Each arm joint of a drone closes an electrical connector hidden inside two tubes. This part holds one connector half square in its tube's end. The datum is the cut end of the tube.

Requirements:
1. Tube: 18 mm bore, 20 mm outside. A sleeve of 20.2 mm bore surrounds it and runs on past its end.
2. Connector body: 15.6 x 5.2 mm and 11 mm long, one end bevelled and one rounded. Its face stands 1 mm outside the tube's end.
3. The push of mating must go into the tube, not into the leads. Silicone in the bore and in the pocket takes the pull of parting; it sets while the connector is mated to a master half, which fixes its angle about the tube's axis.
4. Two 3 mm leads, 7.8 mm between centres, and a 1.6 mm signal lead between them leave at the back. They are already attached when this part goes on.
5. No more than 1 mm may stand outside the tube.
6. It insulates. 1,200 a year.

Mating pushes the connector inward, so the part needs a floor behind the connector and a rim on the tube. The rim is 19.4 mm across and 1 mm thick: it bears on the tube's end yet passes through the surrounding sleeve. The 17.7 mm body leaves 0.3 mm in the bore for bonding.

The pocket is 11 mm deep with 0.15 mm of play all round, and copies the bevelled and rounded ends, which show the connector's right way round. A 1.5 mm floor backs it.

Because the leads are already attached, an 11.4 x 3.6 mm way through the floor opens to one side through a 3.6 mm slot. The leads slip in one after another.

Nylon powder printing in PA12 insulates and makes the shaped pocket and side slot without a tool. The wall beside the pocket's ends is only about 0.8 mm, enough for a part held inside a metal tube.

The model, in CadQuery:

```python
"""Plug carrier. Its rim bears on the tube's end and its floor backs the connector; the leads slip in through the slot.
Z = 0 is the rim's outer face, 1 mm outside the tube's cut end, and Z runs into the tube."""

import cadquery as cq

EDGE = 0.3
PRINT_PLAY = 0.3
TUBE_D, TUBE_WALL = 20, 1
TUBE_R, BORE_D = TUBE_D / 2, TUBE_D - 2 * TUBE_WALL
CARRIER_D, CARRIER_FLOOR, CARRIER_WAY = BORE_D - PRINT_PLAY, 1.5, (11.4, 3.6)
LINER_RIM = 19.4
LINER_RIM_T = 1
PLUG_W = 15.6
PLUG_H = 5.2
PLUG_L = 11


def plug(play=0.0):
    """One end is round and one bevelled: the key."""
    return (
        cq.Workplane("XY")
        .box(PLUG_W + 2 * play, PLUG_H + 2 * play, PLUG_L, centered=(True, True, False))
        .edges("|Z and <X")
        .chamfer(1.5 + play / 2)
        .edges("|Z and >X")
        .fillet(2 + play)
    )


carrier = (
    cq.Workplane("XY")
    .circle(LINER_RIM / 2)
    .extrude(LINER_RIM_T)
    .union(cq.Workplane("XY").circle(CARRIER_D / 2).extrude(PLUG_L + CARRIER_FLOOR))
    .faces("<Z or >Z")
    .edges()
    .chamfer(EDGE)
)

way = (
    cq.Workplane("XY")
    .slot2D(*CARRIER_WAY)
    .extrude(PLUG_L + CARRIER_FLOOR)
    .union(
        cq.Workplane("XY").box(
            CARRIER_WAY[1], TUBE_R, PLUG_L + CARRIER_FLOOR, centered=(True, False, False)
        )
    )
)

result = carrier.cut(plug(PRINT_PLAY / 2)).cut(way)
```
